A wet mop roller turns round a fixed barrel that holds its motor. At the open end it needs a bearing.

Datum: roller axis, z = 0 at the end face of the roller's tube, z into the tube.
- ABS tube: 37 mm bore, 40 mm outside. The bearing is fixed in it for good and turns with it.
- Barrel: glass-filled PBT, 33.7 mm in diameter at z = 0, tapering by 0.1 mm over the next 6 mm. The roller is pulled off over it for washing.
- A fixed wall stands at z = −3. Three screw heads on it, 18.9 mm or more from the axis, reach z = −1.1.
- 200 rpm, with about 3.5 N on this end.
- Always damp, with dirty water and hair about.

300,000 a year.

Only 1.65 mm lies between barrel and tube, too little for a ball bearing, so a thin moulded ring does the work. Load is small: 3.5 N on 34 × 6 mm is under 0.02 MPa, at 0.36 m/s. A new ring touches only at z = 0, since bore and barrel taper apart from there, but 0.01 mm of wear widens that band to about 0.6 mm, on which the pressure is under 0.2 MPa. Nylon runs in water without grease.

The bore is 34.2 mm, about 0.5 mm larger than the barrel. That play takes up the swelling of wet nylon and lets the roller slide off easily. The wall is just under 1.4 mm thick.

The ring reaches 6 mm into the tube, with 0.04 mm of play for glue and a tapered nose to start it. A flange 0.8 mm thick stops it at the tube's end. It stays within the tube's 40 mm, clear of the pile, and leaves 2.2 mm to the fixed wall. The screw heads are only about 0.3 mm away, and nothing stops the roller sooner if it shifts inward, so rubbing there has to be tested. The bore flares at the flange, which goes over the barrel first and so guides the roller on. The mould parts and is gated at the flange, which keeps the gate off the running face. The seam in the bore lies at z = 0, its narrowest place, where the ring first bears on the barrel, so no flash may be left there.

The part in build123d (millimetres):

```python
"""Roller bush. It carries the core's open end on the root of the motor's barrel."""

from build123d import *

ROLLER_BORE = 37
BARREL_D = 33.8


def poly(*points, r=0):
    turn = sum(a[0] * b[1] - b[0] * a[1] for a, b in zip(points, [*points[1:], points[0]]))
    face = Face(Wire.make_polygon(points if turn > 0 else points[::-1]))
    return face.fillet_2d(r, face.vertices()) if r else face


def turned(*points):
    """The outline (r, z) revolved about z."""
    return Solid.revolve(poly(*points).moved(Plane.XZ.location), 360, Axis.Z)


bore, seat = BARREL_D / 2 + 0.2, (ROLLER_BORE - 0.04) / 2
with BuildPart() as bush:
    add(turned((bore + 0.5, -0.8), (seat + 1, -0.8), (seat + 1, 0), (seat, 0), (seat, 5), (seat - 0.4, 6), (bore + 0.05, 6), (bore, 0)))

result = bush.part
```
